- Soft front edge of an 84 kg robot. A touch anywhere along it must squeeze a sensing tube.
- Datum: the front face of the plastic skirt, on the centre line. Heights are from the floor.
- Skirt, in plan: 120 mm straight, corners of radius 220, hollows of radius 45, then a round lobe of radius 31 at each side. The lobes' centres are 272 mm out and 157.5 mm back. The face leans in by 1 degree and ends 68 mm up.
- Sensing tube: 10 mm across, lying against the skirt, its axis 52 mm up.
- Rotating bristles pass below the lobes, so stay at least 25 mm above the floor.
- Stand no more than 20 mm off the skirt.
- Contact at 0.25 m/s, and up to 350 N of push against a wall.
- 1,500 a year.

The tube needs cover that gives way easily and returns, so the section is a hollow channel, open toward the skirt. EPDM rubber of 2.5 mm makes the front and both flanges. The channel stands 13 mm off the skirt. Inside, about 11 mm is left for the 10 mm tube, so a light touch reaches it after 1 mm.

The band covers heights from 30 to 68 mm: above the bristles, and level with the skirt's upper edge. It follows the whole front and wraps the lobes to 15 degrees past their widest place, so a glancing touch at a corner counts too. The outer edges are rounded to 6 mm below and 9 mm above.

A straight extrusion would buckle in the hollows of radius 45, so the piece is moulded in its final curve. The flanges' edges lean with the skirt and are glued to it. With only 13 mm of stand-off, the robot has to approach slowly.

The part in CadQuery (millimetres):

```python
"""Nose bumper. A rubber channel on the skirt's apron, across the nose and round both domes; the whole air tube lies in it.

The origin is on the floor, on the centre line, 393.5 behind the foot of the skirt's front face; y points ahead and z up.
"""

import math
import cadquery as cq

DRAFT = 1
BASE_TOP = 183  # top of the skirt's upper part, underside of the chassis
SKIRT_ROWS = [(28, 0, 302, -384, 392, 2.85, 2.75), (134, 0, 300, -382, 390, 2.85, 2.75), (137, 0, 298, -380, 388, 2.85, 2.75),
              (170, 0, 297, -379, 387, 2.85, 2.75), (BASE_TOP, 0, 296, -377, 383, 2.85, 2.65)]
LEDGE_T = 2.5
NOSE_BUMPER_Z, NOSE_BUMPER_OUT, NOSE_BUMPER_PAST = (30, 68), 13, 15  # it ends so many degrees past the widest place of each dome
APRON_Y, APRON_FLAT, APRON_R, APRON_HOLLOW, APRON_LOBE = 393.5, 60, 220, 45, 31  # the step in the skirt that carries the bumper
DOME_X = 272
BRUSH_Y = 236


def sin(degrees):
    return math.sin(math.radians(degrees))


def cos(degrees):
    return math.cos(math.radians(degrees))


def tan(degrees):
    return math.tan(math.radians(degrees))


def apron_line(past=90):
    """Across the nose, round each corner, through a hollow, and round a lobe to so many degrees past its widest place; from right to left."""
    corner, lobe = cq.Vector(APRON_FLAT, APRON_Y - APRON_R), cq.Vector(DOME_X, BRUSH_Y)
    a, b, c = APRON_R + APRON_HOLLOW, APRON_LOBE + APRON_HOLLOW, (lobe - corner).Length
    angle = math.atan2(lobe.y - corner.y, lobe.x - corner.x) + math.acos((a * a + c * c - b * b) / (2 * a * c))
    out = cq.Vector(math.cos(angle), math.sin(angle))
    end = lobe + cq.Vector(cos(past), -sin(past)) * APRON_LOBE
    hollow = lobe + (corner + out * a - lobe) * (APRON_LOBE / b)
    bend = corner + out * APRON_R
    return (
        cq.Workplane("XY")
        .moveTo(end.x, end.y)
        .radiusArc((hollow.x, hollow.y), -APRON_LOBE)
        .radiusArc((bend.x, bend.y), APRON_HOLLOW)
        .radiusArc((APRON_FLAT, APRON_Y), -APRON_R)
        .lineTo(-APRON_FLAT, APRON_Y)
        .radiusArc((-bend.x, bend.y), -APRON_R)
        .radiusArc((-hollow.x, hollow.y), APRON_HOLLOW)
        .radiusArc((-end.x, end.y), -APRON_LOBE)
        .wire()
    )


def apron_lean(z):
    """How far the draft has drawn the apron in at this height."""
    return (z - SKIRT_ROWS[0][0]) * tan(DRAFT)


def nose_bumper_form(inset):
    """Its section's x points out of the apron, and y up."""
    low, high, out = NOSE_BUMPER_Z[0] + inset, NOSE_BUMPER_Z[1] - inset, NOSE_BUMPER_OUT - inset

    # slopes of the lower and upper sides, and how far each rounding reaches from its corner
    low_slope = math.degrees(math.atan2(0.5, out + apron_lean(low)))
    high_slope = math.degrees(math.atan2(0.5, out + apron_lean(high)))
    low_reach = (6 - inset) * tan((90 - low_slope) / 2)
    high_reach = (9 - inset) * tan((90 - high_slope) / 2)

    x, y = cos(NOSE_BUMPER_PAST), -sin(NOSE_BUMPER_PAST)
    start = cq.Plane(
        origin=(DOME_X + APRON_LOBE * x, BRUSH_Y + APRON_LOBE * y, 0),
        xDir=(x, y, 0),
        normal=(y, -x, 0),
    )
    return (
        cq.Workplane(start)
        .moveTo(-apron_lean(low), low)
        .lineTo(out - low_reach * cos(low_slope), low + 0.5 - low_reach * sin(low_slope))
        .tangentArcPoint((out, low + 0.5 + low_reach), relative=False)
        .lineTo(out, high - 0.5 - high_reach)
        .tangentArcPoint((out - high_reach * cos(high_slope), high - 0.5 + high_reach * sin(high_slope)), relative=False)
        .lineTo(-apron_lean(high), high)
        .close()
        .sweep(apron_line(NOSE_BUMPER_PAST), transition="transformed")
    )


result = nose_bumper_form(0).cut(nose_bumper_form(LEDGE_T))
```
